- Supports a tape from below while an upper jaw presses on it.
- Datum: floor of a shallow seat in the lever that carries the jaw, on the axis of an M2.5 screw coming through the lever; x along the tape, y toward the lever, z up.
- Seat: 6.04 wide, 1 deep, open above, with its lower edge at z = -2.4 and 1.6 mm corner radii. The screw enters the jaw by 4.5 mm.
- Rubber pad: 10 along x, 8 along y, 1.5 thick, gripping face up, its middle at x = 5.5, y = -18, z = 5.8. Above the lowest 0.5 mm its two ends along x slope inward at 30 degrees to the horizontal, which leaves a flat gripping face 6.5 long.
- A bracket stands at x = -4, from y = -13.3 to -2.3.
- A new tape's end arrives from the -x side and must not catch.
- Load: 11.5 N down on the pad, 6 N along x.
- Worn jaws are replaced on the machine. 40 a year, indoors.

The pad sits 18 mm in front of the lever and to one side of the screw, with a bracket in between. The jaw therefore becomes a straight shank with a wider nose at its end.

The shank is 6 mm wide and passes 1 mm from the bracket. At the lever it carries 11.5 N x 18 mm = 207 N mm, about 6.4 MPa in its 6 x 5.7 section, so it hardly bends. Its lower edge stands on the seat's edge and its sides fit the seat with 0.04 mm of play. One screw into a blind M2.5 thread is then enough, and a new jaw comes to the same height. The lower corners are rounded to 1.7 mm to clear the seat's radii.

The nose is 8 mm deep, like the pad, which is bonded into a groove 0.5 mm deep whose ends take the tape's pull. On the -x side the nose rises at 30 degrees and leads a tape's end up to the rubber.

I mill it from C45 and nickel plate it.

The model, in CadQuery:

```python
"""Lower jaw."""

import math
import cadquery as cq

Z = cq.Vector(0, 0, 1)
PITCH = {1.6: 0.35, 2: 0.4, 2.5: 0.45, 3: 0.5, 4: 0.7, 5: 0.8}
LEAD_IN = 0.3
SEAT_R = 1.6
BASE_T = 6
BASE_Z = 2.5
RAIL_L = 150
RAIL = cq.Vector(-RAIL_L, 0, BASE_Z + BASE_T)
SCREW_H = 12.5
AXIS_Z = RAIL.z + SCREW_H
BLOCK_X = -107
BLOCK_TOP = 7.5
SUB = cq.Vector(BLOCK_X, 0, AXIS_Z + BLOCK_TOP)
SUB_T = 12
DECK_T = 6
DECK = SUB + Z * (SUB_T + DECK_T)
JAW_X, JAW_W, JAW_Y = -104, 12, (-3.5, 4.5)  # for tape up to 12 wide and from foil to 1 thick
PAD_L, PAD_T, PAD_SEAT, RAMP_ANGLE = 10, 1.5, 0.5, 30  # rubber faces, ramped at both ends
PAD_W, PAD_PROUD = JAW_Y[1] - JAW_Y[0], PAD_T - PAD_SEAT
UPPER_JAW = cq.Vector(JAW_X, -10.5, DECK.z + 51.5)  # under its screw
PINCH = cq.Vector(JAW_X, sum(JAW_Y) / 2, UPPER_JAW.z - PAD_PROUD)  # where the pads meet; the tape runs along X through here
PIVOT = cq.Vector(-117.5, 17.5, DECK.z + 44.7)  # on the lever's near face
LEVER_H = 6.6
LOWER_JAW_AT, LOWER_JAW_W, LOWER_JAW_SEAT, LOWER_JAW_UNDER = 8, 6, 1, -2.4
LOWER_JAW = PIVOT + cq.Vector(LOWER_JAW_AT, LOWER_JAW_SEAT, 0)


def blind_thread(d, depth):
    """A tapped hole from the origin along -Y, with a drill's point."""
    r, drill_r = d / 2, (d - PITCH[d]) / 2
    drilled = depth + 3 * PITCH[d]
    return (
        cq.Workplane("XY")
        .polyline([
            (0, 0),
            (r, 0),
            (r, -depth),
            (drill_r, -depth),
            (drill_r, -drilled),
            (0, -drilled - 0.3 * 2 * drill_r),
        ])
        .close()
        .revolve(360, (0, 0), (0, 1))
    )


pad, heel = PINCH - LOWER_JAW, -LOWER_JAW_W / 2
top, toe = pad.z - PAD_PROUD, pad.x + JAW_W / 2
ramp = (top - LEVER_H / 2) / math.tan(math.radians(RAMP_ANGLE))
tip = cq.Workplane("XZ", origin=(0, JAW_Y[0] - LOWER_JAW.y, 0))

shank = (
    tip.center(0, (LOWER_JAW_UNDER + LEVER_H / 2) / 2)
    .rect(LOWER_JAW_W, LEVER_H / 2 - LOWER_JAW_UNDER)
    .extrude(JAW_Y[0] - LOWER_JAW.y)
    .faces("<Z").edges("|Y").fillet(SEAT_R + 0.1)
)

# its ramp leads a tape's end up to the pad
nose = (
    tip.polyline([
        (heel, LOWER_JAW_UNDER),
        (toe, LOWER_JAW_UNDER),
        (toe, top),
        (pad.x + PAD_L / 2, top),
        (pad.x + PAD_L / 2, top - PAD_SEAT),
        (pad.x - PAD_L / 2, top - PAD_SEAT),
        (pad.x - PAD_L / 2, top),
        (heel + ramp, top),
        (heel, LEVER_H / 2),
    ])
    .close()
    .extrude(-PAD_W)
    .faces("<Z").edges("|Y").fillet(SEAT_R + 0.1)
)

jaw = (
    shank.union(nose)
    .faces(">Y").edges().chamfer(LEAD_IN)
    .cut(blind_thread(2.5, 6))
)

result = jaw
```
